Design the link between a robot's roll joint and its wrist. Datum: the roll axis is x, the wrist pivots about a y axis at x = 435 mm.

- Roll joint: output face at x = 130, ring 54 across, twelve M3 on 40. Its fixed housing is 84 across up to x = 117 and 64 across up to 126, and the elbow behind it ends at x = 110. The ring's screws can only be driven from the wrist end.
- Wrist: 74 wide, sweeps a radius of 62.5 about its pivot.
- Pivot, far side: reducer body 62, flange 76 seated at y = 45, eight M3 on 69. Near side: trunnion of 43, flange 64 seated at y = −45, four M3 on 55. Both must be in line.
- Belt motor for the pivot: 40 square, 107 long, axis parallel to y at x = 307.8, plate on y = 41, M4 threads 44 × 57 apart.
- Leads arrive through a 19 mm tube on the roll axis, its flange held by three M3 on 26. At the pivot they enter a twist capsule, held on the near cheek by two M3 at x = 398, z = ±19.
- Air: a valve seated at y = −28 on two M3, at x = 159 and 181, z = −31; two M8 outlets in the roof at x = 228, y = −24 and −8. Two M5 clips on the roof, at x = 277, y = 0.5 and x = 256, y = 10, hold the air tubes and the conduit.
- Zero marks: slots for a 4 mm key, facing the elbow's below the roll axis and the wrist's above the pivot on the far side.
- Bending at the root 65 N m; pivot torque 39 N m.
- Drives and leads must be reachable from both sides. 300 a year; every gram loads the arm.

The link must be light, hollow and open on both sides, so I cast it in sand in A356, heat treated to T6. Cores form the fork and the rooms, and covers close the sides later.

Roof and floor carry the load. Two walls 4.5 mm thick and 100 mm wide see 65,000 / (2 × 4.5 × 100² / 6) ≈ 4.3 MPa in sideways bending. Up and down they are weaker, as the open sides let each wall bend flatwise. A load at the pivot, 305 mm from the root, makes 65 N m with 213 N. Even if only the web and the fork's floor, 218 mm apart, tied the walls, each would see (213 / 2) × (218 / 2) / (100 × 4.5² / 6) ≈ 34 MPa, against a yield of about 165 MPa. So casting thickness decides, not strength. Bars, the motor's deck and the fork's floor tie them together.

The root has an 8 mm web that sits on the output ring. A 54 mm hole in the fork's floor lets a long key reach all twelve screws. The cheeks stand 78 mm apart, 2 mm clear of the wrist on each side, and the fork's floor at x = 361 leaves 11.5 mm behind its sweep on the middle plane.

Both pivot seats are bored in one set-up to keep them in line. The 7 mm deck has a 52 × 46 mm window, through which the motor passes and slides to tighten its belt.

The model, in build123d:

```python
"""Forearm."""

import functools
import math
from collections import namedtuple
from build123d import *

J2_HEIGHT = 380
J2_FORWARD = 25
ARM_LENGTH = 430
ELBOW_RISE = 40
FOREARM_LENGTH = 435
J2_CENTRE, J3_CENTRE, J4_CENTRE, J5_CENTRE, CENTRE = (J2_FORWARD, J2_HEIGHT), (0, ARM_LENGTH), (0, ELBOW_RISE), (FOREARM_LENGTH, 0), (0, 0)
DRAFT = 1.5
LEAD_IN = 0.5
DRILL_POINT = 140
PLAY = 0.03
SEAM = 0.6
GASKET_GAP = 0.8
PITCH = {3: 0.5, 4: 0.7, 5: 0.8, 6: 1, 8: 1.25, 10: 1.5, 12: 1.75}
CLEAR = {3: 3.4, 4: 4.5, 5: 5.5, 6: 6.6, 8: 9, 10: 11, 12: 13.5}
WAYS = {"+X": (1, 0, 0), "-X": (-1, 0, 0), "+Y": (0, 1, 0), "-Y": (0, -1, 0), "+Z": (0, 0, 1), "-Z": (0, 0, -1)}
Holes = namedtuple("Holes", "kind way level points d depth")
Notch = namedtuple("Notch", "way level floor centre radius angle")
NOTCH, NOTCH_RUN = 4, 10
Form = namedtuple("Form", "along round_ends rows")
Cover = namedtuple("Cover", "form way rim screw wells dimples corners land", defaults=[(), (), 0])


def ring(pcd, count, centre=CENTRE, start=0):
    turns = [math.radians(start + 360 * k / count) for k in range(count)]
    return [(centre[0] + pcd / 2 * math.cos(t), centre[1] + pcd / 2 * math.sin(t)) for t in turns]


def grid(us, vs):
    return [(u, v) for u in us for v in vs]


def polar(centre, radius, angle):
    return ring(2 * radius, 1, centre, angle)[0]


def box_outline(u0, u1, v0, v1):
    return [(u0, v0), (u1, v0), (u1, v1), (u0, v1)]


def cover_taps(cover, depth):
    """The threads in the casting under a cover's wells, one row for each level."""
    side, gaps = sum(WAYS[cover.way]), {level: gap for _, level, gap in cover.rim}
    return [Holes("tap", cover.way, side * (level - gaps.get(level, 0)), [w[:2] for w in cover.wells if w[2] == level], cover.screw, depth)
            for level in sorted({w[2] for w in cover.wells})]


Hollow = namedtuple("Hollow", "size ratio rated od flange body below height input_end pcd screws screw out out_pcd out_screws out_screw shaft bore hub hub_pcd hub_screw grams")
J4_UNIT = Hollow(17, 50, 21, 84, 7, 64, 28.5, 20, 35.5, 74, 12, 3, 54, 40, 12, 3, 24, 19, 32, 25.5, 3, (700, 6, 165, 125))
J5_UNIT = Hollow(20, 50, 17, 76, 5, 62, 0, 21, 3, 69, 8, 3, 52, 28, 12, 3, 14, 8, 32, 25.5, 3, (255, 6, 130, 90))  # the flat type gives less, hence a size up
OUTPUT_PILOT = 3
Bearing = namedtuple("Bearing", "name bore od width tight grams")
J5_BEARING = Bearing("6808", 40, 52, 7, 0.02, 33)
BASE_HEIGHT = 205
FORK_CORNER = 25
FORK_BLEND = 5
MARK_AT = (-136, -52)
MARK_ANGLE = math.degrees(math.atan2(MARK_AT[1], MARK_AT[0]))
BELT_SLIDE = 5  # length of the slots that tighten a belt
CLIP_SCREW = 5
STUD_BOSS = 12
SHOULDER_FOOT = 206
SHOULDER_CHEEKS, SHOULDER_POCKETS = (-56, 83), (-67, 96)  # the cheeks' inner faces, and their floors under the covers
Tube = namedtuple("Tube", "od bore length flange pcd screw neck")  # neck: slit into two jaws, which a tie draws onto the harness
J4_TUBE = Tube(19, 17, 76, 33, 26, 3, 9)
TUBE_SCREWS = 3
Trunnion = namedtuple("Trunnion", "bearing shoulder seat od flange pcd screws screw pilot bore")
J5_TRUNNION = Trunnion(J5_BEARING, 36, 45, 64, 4, 55, 4, 3, 43, 34)


def cheek_holes(part, way, centre, inner, rim):
    """What a cheek needs for a hub or trunnion: a face, a bore and a ring of threads."""
    side = sum(WAYS[way])
    return [Holes("spot", way, side * rim, [centre], part.od + 2, rim - part.seat),
            Holes("seat", way, side * part.seat, [centre], part.pilot, part.seat - inner + 1),
            Holes("tap", way, side * part.seat, ring(part.pcd, part.screws, centre), part.screw, part.seat - inner + 2 * PITCH[part.screw])]


ARM_RIM = 81
ARM_FACES = (-54, 81)
ARM_CHEEK = 63
ELBOW_FRONT = 110
ELBOW_FACE = 61
FOREARM_ROOT, FOREARM_WALL, FOREARM_SEAM, FOREARM_RIM, FOREARM_SIDE = 112, 4.5, 212.5, 51, 71
FOREARM = Form("x", (False, True), (
    (FOREARM_ROOT - 3, -52, 52, -62, 62, 0.76), (212, -53, 53, -64, 64, 0.76), (280, -55, 55, -FOREARM_SIDE, FOREARM_SIDE, 0.74),
    (340, -55, 55, -FOREARM_SIDE, FOREARM_SIDE, 0.74), (400, -52, 52, -FOREARM_SIDE, FOREARM_SIDE, 0.74), (FOREARM_LENGTH, -51, 51, -FOREARM_SIDE, FOREARM_SIDE, 0.74)))
FOREARM_GAP = box_outline(361, 510, -75, 75)  # the fork, where the wrist swings
FOREARM_CHEEK, FOREARM_POCKET, J4_WEB, J4_ACCESS = 39, 47, 8, 54
J4_OUTPUT = ELBOW_FRONT + J4_UNIT.height
TIE_MOUNT_AT = (357, -17)
SHORT_COVER = Cover(FOREARM, "-Y", ((FOREARM_ROOT + SEAM, FOREARM_RIM, GASKET_GAP), (FOREARM_SEAM - SEAM, FOREARM_RIM, GASKET_GAP)), 3,
                    [(x, z, FOREARM_RIM, math.copysign(90, z)) for x, z in grid((121, 203), (-42, 42))])
SHORT_COVER = SHORT_COVER._replace(corners=[(x, z, angle) for (x, z, *_), angle in zip(SHORT_COVER.wells, (-135, 135, -45, 45))])
LONG_COVER = Cover(FOREARM, "-Y", ((FOREARM_SEAM + SEAM, FOREARM_RIM, GASKET_GAP), (500, FOREARM_RIM, GASKET_GAP)), 3, [
    *[(x, side * z, FOREARM_RIM, side * 90) for x, z in ((226, 43), (317, 45), (406, 42)) for side in (-1, 1)], (FOREARM_LENGTH + 42.5, 0, FOREARM_RIM, 0)],
    [(TIE_MOUNT_AT[0], side * TIE_MOUNT_AT[1], FOREARM_SIDE - 1.2) for side in (-1, 1)])
FOREARM_COVERS = [cover._replace(way=way) for cover in (SHORT_COVER, LONG_COVER) for way in ("-Y", "+Y")]
J4_SKIRT = Holes("spot", "-X", FOREARM_ROOT, [CENTRE], J4_UNIT.od + 4, J4_OUTPUT - OUTPUT_PILOT - FOREARM_ROOT)
J4_PILOT = Holes("seat", "-X", J4_OUTPUT - OUTPUT_PILOT, [CENTRE], J4_UNIT.out + PLAY, OUTPUT_PILOT)
J4_TUBE_SEAT = Holes("seat", "-X", J4_OUTPUT, [CENTRE], J4_TUBE.od, J4_WEB + 1)
J4_OUT_HOLES = Holes("drill", "-X", J4_OUTPUT, ring(J4_UNIT.out_pcd, J4_UNIT.out_screws), CLEAR[J4_UNIT.out_screw], J4_WEB + 1)
J4_TUBE_TAPS = Holes("tap", "-X", J4_OUTPUT, ring(J4_TUBE.pcd, TUBE_SCREWS), J4_TUBE.screw, J4_WEB + 1)
J4_BOSS_D, J4_BOSS_FACE = 50, J4_OUTPUT + J4_WEB  # under the output screws
J5_FLANGE = Trunnion(None, 0, 45, J5_UNIT.od - 1, J5_UNIT.flange, J5_UNIT.pcd, J5_UNIT.screws, J5_UNIT.screw, J5_UNIT.body + PLAY, 0)  # the unit sits as a trunnion does
J5_START = 22.5  # its screws stand clear of the belt
J5_UNIT_HOLES = cheek_holes(J5_FLANGE, "+Y", J5_CENTRE, FOREARM_CHEEK, FOREARM_RIM)
J5_UNIT_HOLES[2] = J5_UNIT_HOLES[2]._replace(points=ring(J5_UNIT.pcd, J5_UNIT.screws, J5_CENTRE, J5_START))
J5_TRUNNION_HOLES = cheek_holes(J5_TRUNNION, "-Y", J5_CENTRE, FOREARM_CHEEK, FOREARM_RIM)
J5_MOTOR = (FOREARM_LENGTH - 127.2, 0)
J5_MOTOR_FACE = 41
J5_DECK_T = 7
J5_PLATE = (66, 68)
J5_WINDOW = (52, 46)
J5_DECK_TAPS = Holes("tap", "+Y", J5_MOTOR_FACE, grid((J5_MOTOR[0] - 22, J5_MOTOR[0] + 22), (-28.5, 28.5)), 4, J5_DECK_T + 2)
VALVE_AT = (170, -26)
VALVE_PITCH = 22
VALVE_FACE = -28
VALVE_TAPS = Holes("tap", "-Y", VALVE_FACE, [(VALVE_AT[0] + side * VALVE_PITCH / 2, VALVE_AT[1] - 5) for side in (-1, 1)], 3, 9)
OUTLET_TAPS = Holes("tap", "+Z", 51, [(228, -24), (228, -8)], 8, 11)
OUTLET_SPOTS = Holes("spot", "+Z", 57, OUTLET_TAPS.points, 15, 6)
FOREARM_CLIP_TAP = Holes("tap", "+Z", 53, [(277, 0.5), (256, 10)], CLIP_SCREW, 12)  # for the air tubes, and for the conduit
FOREARM_CLIP_SPOT = Holes("spot", "+Z", 59, [(277, -10), (256, 21)], 40, 6)
CAPSULE_TAPS = Holes("tap", "-Y", GASKET_GAP - FOREARM_RIM, [(FOREARM_LENGTH - 37, z) for z in (-19, 19)], 3, 6)
WRIST_FACE = 37
MARKS = {"J1": (Notch("+Z", BASE_HEIGHT, BASE_HEIGHT - 5, CENTRE, 112, MARK_ANGLE), Notch("-Z", SHOULDER_FOOT, SHOULDER_FOOT + 5, CENTRE, 112, MARK_ANGLE)),
         "J2": (Notch("+Y", SHOULDER_POCKETS[1], SHOULDER_CHEEKS[1] - 0.5, J2_CENTRE, 76, 180), Notch("+Y", ARM_FACES[1], ARM_FACES[1] - 5, CENTRE, 76, 180)),
         "J3": (Notch("+Y", ARM_RIM, ARM_CHEEK - 0.5, J3_CENTRE, 67.5, 90), Notch("+Y", ELBOW_FACE - 3, ELBOW_FACE - 5.5, CENTRE, 67.5, 90)),
         "J4": (Notch("+X", ELBOW_FRONT, ELBOW_FRONT - 5, J4_CENTRE, 50, -90), Notch("-X", FOREARM_ROOT, FOREARM_ROOT + 5, CENTRE, 50, -90)),
         "J5": (Notch("+Y", FOREARM_RIM, FOREARM_CHEEK - 0.5, J5_CENTRE, 47, 90), Notch("+Y", WRIST_FACE, WRIST_FACE - 6, CENTRE, 42.5, 90))}


def spot(way, level, u, v):
    return Vector(*{"X": (level, u, v), "Y": (u, level, v), "Z": (u, v, level)}[way[1]])


def on(way, level, at=CENTRE, turn=0):
    """A place on a face, with z out of it."""
    return Plane(spot(way, level, *at), (0, 1, 0) if way[1] == "X" else (1, 0, 0), WAYS[way]).location * Rot(0, 0, turn)


def outline(way, level, points, corner=0):
    """A sketch through points; each corner is rounded by its third number, or else by corner."""
    face = Face(Wire.make_polygon([spot(way, level, *p[:2]) for p in points]))
    for point in points:
        radius = point[2] if len(point) > 2 else corner
        if radius:
            face = face.fillet_2d(radius, [face.vertices().sort_by_distance(spot(way, level, *point[:2]))[0]])
    return face


def prism(axis, start, end, points, corner=0):
    return Solid.extrude(outline("+" + axis, start, points, corner), Vector(WAYS["+" + axis]) * (end - start))


def rod(axis, start, end, at, d):
    return Solid.make_cylinder(d / 2, abs(end - start), Plane(on("+" + axis, min(start, end), at)))


def grown(points, by):
    """An outline, counter-clockwise, with each side moved out."""
    out = []
    for a, b, c in zip(points[-1:] + points, points, points[1:] + points[:1]):
        n, m = (Vector(q[1] - p[1], p[0] - q[0]).normalized() for p, q in ((a, b), (b, c)))
        corner = Vector(*b) + (n + m) * (by / (1 + n.dot(m)))
        out.append((corner.X, corner.Y))
    return out


def drafted(points, y0, y1, corner=0):
    """An outline in (x, z), drawn out to both sides of the parting plane with the casting's draft."""
    return Solid.make_loft([outline("+Y", y, grown(points, -abs(y) * math.tan(math.radians(DRAFT))), corner).outer_wire() for y in (y0, 0, y1)], ruled=True)


def bevelled(profile):
    """A profile's corners; one with a third number is chamfered by that much."""
    out = []
    for a, b, c in zip(profile[-1:] + profile, profile, profile[1:] + profile[:1]):
        here = Vector(*b[:2])
        out += [tuple(here + (Vector(*p[:2]) - here).normalized() * b[2])[:2] for p in (a, c)] if len(b) > 2 else [b]
    return out


def half_section(profile):
    """The sketch of a round piece, from (radius, z)."""
    return outline("+Y", 0, bevelled(profile))


def turned(profile):
    return Solid.revolve(half_section(profile), 360, Axis.Z)


def pilot_drill(holes):
    """Diameter and full depth of the drill that goes before a tap or reamer."""
    if holes.kind == "tap":
        return round((holes.d - PITCH[holes.d]) / 0.05) * 0.05, holes.depth + 3 * PITCH[holes.d]
    return round(holes.d - 0.2, 1), holes.depth + 0.8


def cutters(holes):
    r, depth = holes.d / 2, holes.depth
    profile = [(0, 0), (r, 0), (r, -depth), (0, -depth)]
    if holes.kind in ("tap", "ream"):
        d, reach = pilot_drill(holes)
        profile[3:] = [(d / 2, -depth), (d / 2, -reach), (0, -reach - d / 2 / math.tan(math.radians(DRILL_POINT / 2)))]
    if holes.kind == "seat":
        profile[1:2] = [(r + LEAD_IN, 0), (r, -LEAD_IN)]
    cutter = turned(profile)
    return [cutter.moved(on(holes.way, holes.level, point)) for point in holes.points]


def cut(*solids):
    add(list(solids), mode=Mode.SUBTRACT)


def drill(*rows):
    cut(*(cutter for holes in rows for cutter in cutters(holes)))


def quarter(half, high, full):
    """Control points of a quarter section, from the parting line to the middle of a side: an ellipse at full = 0, nearly square at 1."""
    ellipse = [(1, 0), (1, 0.331), (0.866, 0.631), (0.631, 0.866), (0.331, 1), (0, 1)]
    square = [(1, 0), (1, 0.8), (1, 1), (1, 1), (0.8, 1), (0, 1)]
    lean = min(math.tan(math.radians(DRAFT)) * abs(high), 0.1 * abs(half)) * min(1, 3 * full)
    blend = [(a + (c - a) * full, b + (d - b) * full) for (a, b), (c, d) in zip(ellipse, square)]
    return [(u * (half - math.copysign(lean, half) * v), v * high) for u, v in blend]


def section(along, s, u0, u1, y0, y1, full):
    """The control points of the four quarters of a link's section at s."""
    mid, half = (u0 + u1) / 2, (u1 - u0) / 2
    quarters = [quarter(half, y1, full), quarter(-half, y1, full)[::-1], quarter(-half, y0, full), quarter(half, y0, full)[::-1]]
    return [[Vector(mid + u, y, s) if along == "z" else Vector(s, y, mid + u) for u, y in q] for q in quarters]


def slopes(rows, level):
    """How fast each number changes at each row, on curves that never overshoot; level: the ends that run out straight."""
    rates = [[(v - u) / (b[0] - a[0]) for u, v in zip(a, b)] for a, b in zip(rows, rows[1:])]
    first, last = ([1, 0, 0, 0, 0, 0] if straight else r for r, straight in zip((rates[0], rates[-1]), level))
    return [first, *([2 * p * q / (p + q) if p * q > 0 else 0 for p, q in zip(a, b)] for a, b in zip(rates, rates[1:])), last]


@functools.cache
def skin(form, wall=0):
    """A link's outer body, lofted from section to section without a kink; with a wall, the room inside it. A round end is its last section, turned about y."""
    rows = [[r[0], *(r[i] + wall * math.hypot(1, m[i]) * (1 if i % 2 else -1) for i in range(1, 5)), r[5]] for r, m in zip(form.rows, slopes(form.rows, form.round_ends))]
    here, ahead = ([section(form.along, *(v + step * m for v, m in zip(r, rate))) for r, rate in zip(rows, slopes(rows, form.round_ends))] for step in (0, 0.01))
    faces = []
    for k in range(len(rows) - 1):
        lead = (rows[k + 1][0] - rows[k][0]) / 3 / 0.01
        faces += [Face.make_bezier_surface([[p, p + (dp - p) * lead, q - (dq - q) * lead, q] for p, dp, q, dq in zip(*spans)])
                  for spans in zip(here[k], ahead[k], here[k + 1], ahead[k + 1])]
    for quarters, way, is_round in zip((here[0], here[-1]), (-1, 1), form.round_ends):
        edges = [Edge.make_bezier(*q) for q in quarters]
        axis = Axis(edges[0] @ 1, (0, way if form.along == "x" else -way, 0))
        faces += [Face.revolve(e, 180, axis) for e in (edges[0], edges[3])] if is_round else [Face(Wire(edges))]
    return Solid(Shell(faces))


def beyond(way, level):
    """All that lies past a face."""
    return prism(way[1], level, level + sum(WAYS[way]) * 700, box_outline(-700, 700, -700, 700))


def cover_bosses(cover, inner):
    """The casting's bosses under a cover's screws, from its rim in to the given distance from the middle."""
    side = sum(WAYS[cover.way])
    return [rod("Y", side * min(inner, level - 4 * cover.screw), side * 130, (x, z), 3 * cover.screw + 2) for x, z, level, _ in cover.wells]


def stud_bosses(floor, *rows):
    """Bosses for the twist capsule's screws on the near cheek; they are faced with its rim."""
    return [rod("Y", floor + 2, -130, point, STUD_BOSS) for row in rows for point in row.points]


def slot_edges(run, d):
    a, r = run / 2, d / 2
    return [Edge.make_line((-a, -r), (a, -r)), Edge.make_three_point_arc((a, -r), (a + r, 0), (a, r)),
            Edge.make_line((a, r), (-a, r)), Edge.make_three_point_arc((-a, r), (-a - r, 0), (-a, -r))]


def notches(*marks):
    return [Solid.extrude(Face(Wire(slot_edges(NOTCH_RUN, NOTCH))), (0, 0, abs(m.level - m.floor) + 3))
            .moved(Plane(spot(m.way, m.floor, *polar(m.centre, m.radius + (NOTCH + NOTCH_RUN) / 2, m.angle)), spot(m.way, 0, *polar(CENTRE, 1, m.angle)), WAYS[m.way]).location)
            for m in marks]


def around(centre, size):
    return box_outline(centre[0] - size[0] / 2, centre[0] + size[0] / 2, centre[1] - size[1] / 2, centre[1] + size[1] / 2)


def fork_gap(points, y0, y1, wall=0):
    """The room between two cheeks, blended into them."""
    gap = drafted(grown(points, wall), y0, y1, FORK_CORNER + wall)
    return gap.fillet(FORK_BLEND + wall / 2, gap.edges().filter_by(lambda edge: abs(edge.center().Y) > 1 and abs((edge @ 0).Y - (edge @ 1).Y) < 0.01))


def forearm_room(stock=0, wall=FOREARM_WALL):
    web = beyond("-X", J4_BOSS_FACE - 1).fuse(rod("X", J4_OUTPUT, J4_BOSS_FACE + stock, CENTRE, J4_BOSS_D))
    room = skin(FOREARM, wall).cut(web, fork_gap(FOREARM_GAP, -FOREARM_POCKET, FOREARM_POCKET, FOREARM_WALL + 1))
    deck = prism("Y", J5_MOTOR_FACE - J5_DECK_T, J5_MOTOR_FACE + 2, box_outline(J5_MOTOR[0] - 40, FOREARM_GAP[0][0], -70, 70)).cut(prism("Y", 0, 60, around(J5_MOTOR, J5_WINDOW), 4))
    bars = [prism("Y", side * 44, side * 80, around((FOREARM_SEAM, 0), (9, 140))) for side in (-1, 1)]
    valve_pad = prism("Y", VALVE_FACE - 2, VALVE_FACE + 13, around((VALVE_AT[0], VALVE_AT[1] - 13), (31, 32)), 4)
    top_pad = prism("Z", 43, 70, box_outline(218, 299, -34, 18), 8)
    room = room.cut(deck, *bars, valve_pad, top_pad, *stud_bosses(-FOREARM_POCKET, CAPSULE_TAPS))
    room = room.cut(*(boss for cover in FOREARM_COVERS for boss in cover_bosses(cover, FOREARM_CHEEK + 1)))
    return room.fuse(rod("X", FOREARM_GAP[0][0] - 12, FOREARM_GAP[0][0] + 5, CENTRE, J4_ACCESS))


J5_DECK_FACE = around(J5_MOTOR, (J5_PLATE[0] + BELT_SLIDE + 1, J5_PLATE[1] + 2))
FOREARM_HOLES = [J4_SKIRT, J4_PILOT, J4_TUBE_SEAT, J4_TUBE_TAPS, J4_OUT_HOLES, *J5_UNIT_HOLES, *J5_TRUNNION_HOLES, J5_DECK_TAPS, VALVE_TAPS, CAPSULE_TAPS,
                 *(taps for cover in FOREARM_COVERS for taps in cover_taps(cover, 6)), OUTLET_SPOTS, OUTLET_TAPS, FOREARM_CLIP_SPOT, FOREARM_CLIP_TAP]
VALVE_SEAT = box_outline(VALVE_AT[0] - 23, VALVE_AT[0] + 23, VALVE_AT[1] - 12.5, VALVE_AT[1] + 12)

with BuildPart() as forearm:
    add(skin(FOREARM))
    cut(forearm_room())
    cut(fork_gap(FOREARM_GAP, -FOREARM_CHEEK, FOREARM_CHEEK), beyond("-X", FOREARM_ROOT))
    cut(beyond("-Y", GASKET_GAP - FOREARM_RIM), beyond("+Y", FOREARM_RIM - GASKET_GAP))
    cut(prism("Y", J5_MOTOR_FACE, J5_MOTOR_FACE + 3, J5_DECK_FACE, 5), prism("Y", VALVE_FACE - 3, VALVE_FACE, VALVE_SEAT, 5))
    drill(*FOREARM_HOLES)
    cut(*notches(MARKS["J4"][1], MARKS["J5"][0]))

result = forearm.part
```
